We need a stiffener for the flat bottom of a small survey boat, under the watertight well that holds its payload. It runs along the centreline and halves the bottom's 328 mm span. It also ties the bottom to the well's floor.

Take the bottom's inner face as z = 0 and the aft face of the forward frame as x = 0. The next frame's forward face is at x = 338. The well floor's upper face is at z = 78. That floor is nominally 3 mm thick but can form thicker. Water presses on the bottom with about 1.1 kPa.

Bilge water has to cross from side to side to reach the pump's foot, and must not stand against either frame. It is fresh water, and the space is closed for good after assembly. 100 a year.

This is a flat board on edge, so I rout it from 5 mm ASA plate. ASA bonds well to formed plastic shells and does not corrode in a space nobody can reach again.

It is 337.8 mm long, which leaves a 0.1 mm glue film at each frame. Its top stops at z = 72. That leaves 3 mm under the floor's nominal underside for gap-filling adhesive, because the floor may form thicker than drawn.

The load is small: 1.1 kPa × 164 mm × 338 mm = 61 N. Over the 298 × 5 mm that stands on the bottom, that is 0.04 MPa. Height makes it stiff, so more thickness would only add weight.

Two half-round openings of 10 mm radius are cut in the lower edge, 40 mm from each end. They are open to the bottom, so water passes at its lowest level.

CAD program (CadQuery, mm):

```python
"""Aft keelson. x runs aft and z up, in the boat's coordinates: the brief's x = 0 lies at x = 832 here, and its z = 0 at z = 3."""

import cadquery as cq

WALL = 3
GLUE = 0.1
WELL_FLOOR_Z = 81
FRAME_T = 5
FRAME_X = (262, 827, 1333)
FLOOR_X = 1170
LIMBER_D = 20
LIMBER_Y = 40
FLOOR_BOND = 3  # the bond line under the well's floor, which stays thicker than the rest of its sheet
FLOOR_Z = WALL + GLUE
UNDER_WELL = WELL_FLOOR_Z - WALL - FLOOR_BOND
x0 = FRAME_X[1] + FRAME_T + GLUE
x1 = FLOOR_X - GLUE
top = UNDER_WELL

limbers = (
    cq.Workplane("XZ")
    .pushPoints([(x0 + LIMBER_Y, FLOOR_Z), (x1 - LIMBER_Y, FLOOR_Z)])
    .circle(LIMBER_D / 2)
    .extrude(FRAME_T, both=True)
)

girder = (
    cq.Workplane("XZ")
    .moveTo(x0, FLOOR_Z)
    .rect(x1 - x0, top - FLOOR_Z, centered=False)
    .extrude(FRAME_T / 2, both=True)
    .cut(limbers)
)

result = girder
```
